A rocking clamp plate in a punch holder hangs on three of these bolts, so 6,000 are needed a year. Take the front face of the holder's steel block as datum. The bolt screws into an M10 thread there and may reach 17 mm in, where a set screw jams against the tip of the outer two. It passes a 13 mm thick plate, which it locates by a 12.3 mm hole. The rocking plate lies from 16 to 31 mm in front of the datum, with a 13 mm hole and a 90° conical seat opening to 16 mm at 21.15 mm from the datum, then an 18 mm bore. It must tilt 1.7° each way about a point 28 mm out. The pull can reach 7 kN on one bolt, and the position must come right by tightening alone.

Tightening alone must set the position, so the 12 mm shank ends in a shoulder that stops on the block, 28 mm behind the ball's centre. At 25 N m the bolt pulls 25 / (0.2 x 0.010) = 12.5 kN, more than the 7 kN load, and the shoulder stays closed.

The head is a 10.5 mm radius ball trimmed to 17 mm diameter. It touches the cone on a 14.8 mm circle, inside the 16 mm rim. At full tilt the plate's rear face moves 12 x sin 1.7° = 0.36 mm, within the 0.5 mm of room round the shank.

Behind the thread a 7.7 mm relief lets the shoulder seat; the 12.5 kN of tightening there is 270 N/mm². The bolt is turned from 42CrMo4 bar, ball and shoulder in one chucking, and an 8 mm hexagon socket is broached in the head, which ends 0.5 mm below the plate's face.

CAD program (FreeCAD, mm):

```python
"""Pivot bolt.

The origin is the ball's centre, 28 mm in front of the block's face; +Z points away from the block, to the socket.
"""

import math

import FreeCAD as App
import Part
from FreeCAD import Vector

PIVOT_THREAD = 10
BALL_Y, BALL_R = 28, 10.5  # the ball's centre from the block's face, and its radius
BOLT_HEAD_D, BOLT_TOP, BOLT_SHANK, BOLT_EDGE = 17, 2.5, 12, 0.8
BOLT_THREAD_L, BOLT_NECK, BOLT_NECK_L = 16.5, 7.7, 3
BOLT_KEY, BOLT_SOCKET, BOLT_PILOT, BOLT_DRILLED = 8, 5.5, 7.9, 6.5
BOLT_TIP = -BALL_Y - BOLT_THREAD_L


def rims(part, axis):
    """The edges round the first and the last face along an axis."""
    faces = [f for f in part.Faces
             if isinstance(f.Surface, Part.Plane)
             and f.Surface.Axis.cross(axis).Length < 1e-6]
    faces.sort(key=lambda f: f.CenterOfMass.dot(axis))
    return faces[0].OuterWire.Edges + faces[-1].OuterWire.Edges


head = Part.makeSphere(BALL_R).common(
    Part.makeCylinder(BOLT_HEAD_D / 2, 2 * BALL_R, Vector(0, 0, BOLT_TOP - 2 * BALL_R)))
shank = Part.makeCylinder(BOLT_SHANK / 2, BALL_Y, Vector(0, 0, -BALL_Y))
tip = Vector(0, 0, BOLT_TIP)
neck = Part.makeCylinder(BOLT_NECK / 2, BOLT_THREAD_L, tip)
thread = Part.makeCylinder(PIVOT_THREAD / 2, BOLT_THREAD_L - BOLT_NECK_L, tip)
bolt = head.multiFuse([shank, neck, thread]).removeSplitter()
bolt = bolt.makeChamfer(BOLT_EDGE, rims(bolt, Vector(0, 0, 1)))

corner_r = BOLT_KEY / 2 / math.cos(math.radians(30))
corners = [Vector(corner_r * math.cos(math.radians(60 * i)),
                  corner_r * math.sin(math.radians(60 * i)),
                  BOLT_TOP) for i in range(6)]
hexagon = Part.Face(Part.makePolygon(corners + corners[:1]))
bolt = bolt.cut(hexagon.extrude(Vector(0, 0, -BOLT_SOCKET)))
bolt = bolt.cut(Part.makeCylinder(BOLT_PILOT / 2, BOLT_DRILLED,
                                  Vector(0, 0, BOLT_TOP - BOLT_DRILLED)))

result = bolt.removeSplitter()
Part.show(result)
```
